A belt is drawn tight by two jack screws that push a motor's mounting plate sideways. Each screw needs an abutment, which is this part.

- It stands in the corner between a flat steel foot, 28 mm wide, and an upright steel web, 34 mm high. The web is 5 mm thick and stands on the foot along one edge, which leaves 23 mm of the foot's width free, and the foot is fixed to the plate. Take the corner as datum
- The M8 jack screw runs parallel to both, 19 mm above the foot and 11.5 mm from the web
- Nuts of 13 mm across flats are tightened against both of its faces
- Push along the screw: 2,500 N, half of the greatest belt pull
- Adjusted rarely, in a workshop; painted with the plate
- 4,000 a year

A flat piece that fills the corner can be welded along two edges, which makes it far stiffer than a lug standing on the foot alone. So it is a 23 x 34 mm rectangle, laser-cut from 5 mm S235, which welds without preparation.

I check it as if only the web held it: 2,500 N × 11.5 mm over a section of 34 × 5² / 6 = 142 mm³ gives 203 MPa, under the 235 MPa yield. The weld to the foot takes a share, so the real stress is lower.

The hole is at 11.5 mm across and 19 mm up. A nut's corners reach 7.5 mm from its centre, which leaves 4 mm to the web for the weld and for turning the nut. The M8 thread is drilled and tapped after welding, so heat can't pull it out of line. Five millimetres is only four turns of thread, and the nuts add to it.

The part in CadQuery (millimetres):

```python
"""Tensioner tab. x runs from the foot's free edge towards the web, y up from the foot."""

import cadquery as cq

PLATE_TOP = 152
PLATE_LEDGE = 113
LUG_T = 5
LUG_BACK = -24
LUG_FRONT = 4
LUG_W = LUG_FRONT - LUG_BACK
LUG_H = PLATE_TOP - PLATE_LEDGE - LUG_T
JACK_X = -12.5
JACK_Z = 137
TAB_OUTLINE = [(0, 0), (LUG_W - LUG_T, 0), (LUG_W - LUG_T, LUG_H), (0, LUG_H)]
JACK_HOLE = (JACK_X - LUG_BACK, JACK_Z - PLATE_LEDGE - LUG_T)

result = (
    cq.Workplane("XY")
    .polyline(TAB_OUTLINE)
    .close()
    .moveTo(*JACK_HOLE)
    .circle(8 / 2)
    .extrude(LUG_T)
)
```
